Please draw the cover that closes the front of a small toy's torso. It hides the motor and backs a badge that clips on in front of it.

Measure x from the centre plane and z up from the motor's shafts. Two side plates fill x 4.0 to 4.8 mm on each side and end at z 30. From their front edges tabs stand forward at z -2.3 to 2.3 and z 19.4 to 24.8. Hooks 0.4 mm high on the lowest and highest edges of these tabs leave a gap of 0.8 mm behind them. The badge sits between the tabs. A level plate has its top face at z -7.4, and arms swing from x 10.2 outward.

The buyer fits the cover from the side, before the second side plate goes on, without tools. It carries no load beyond the badge's clip. We need 200,000 a year.

The cover goes in from the side, so it can slide behind the hooks and nothing has to snap. I die-cut it from 0.8 mm polypropylene to fill the gap behind the hooks.

Between z -2.3 and 24.8 it is 8.0 mm wide and fits between the two rows of tabs. Above and below, it widens to 12.6 mm. These ears lie in front of the side plates' edges and behind the outermost hooks. Once the second side plate is on, its tabs stop the cover from sliding back out, so it needs no fastener of its own.

The ears reach 1.5 mm past the side plates' outer faces, well short of the arms. The lower edge stands on the level plate at z -7.4, and the upper edge is at z 30. The narrow middle gives the badge a flat backing. All outer corners of the ears are rounded.

The model, in CadQuery:

```python
"""Front plate, drawn lying flat: X is the brief's x, Y is its z, and the thickness is centred on Z = 0."""

import cadquery as cq

SHEET = 0.8
CASE_TOP = 7.4
CASE_SIDE = 4.0
SIDE_TOP = 30.0
UPPER_TAB = (19.4, 24.8)
LOWER_TAB = (-2.3, 2.3)
PLATE_HALF = 6.3


def strip(half, bottom, top):
    """A flat rectangle of sheet, symmetric in X, between two heights."""
    return (
        cq.Workplane("XY", origin=(0, (bottom + top) / 2, 0))
        .box(2 * half, top - bottom, SHEET)
    )


lower = (
    strip(PLATE_HALF, -CASE_TOP, LOWER_TAB[0])
    .edges("|Z and <Y").fillet(0.8)
    .edges("|Z and >Y").fillet(1.2)
)
upper = (
    strip(PLATE_HALF, UPPER_TAB[1], SIDE_TOP)
    .edges("|Z and <Y").fillet(1.2)
    .edges("|Z and >Y").fillet(0.9)
)

plate = strip(CASE_SIDE, LOWER_TAB[0], UPPER_TAB[1]).union(lower).union(upper)

result = plate
```
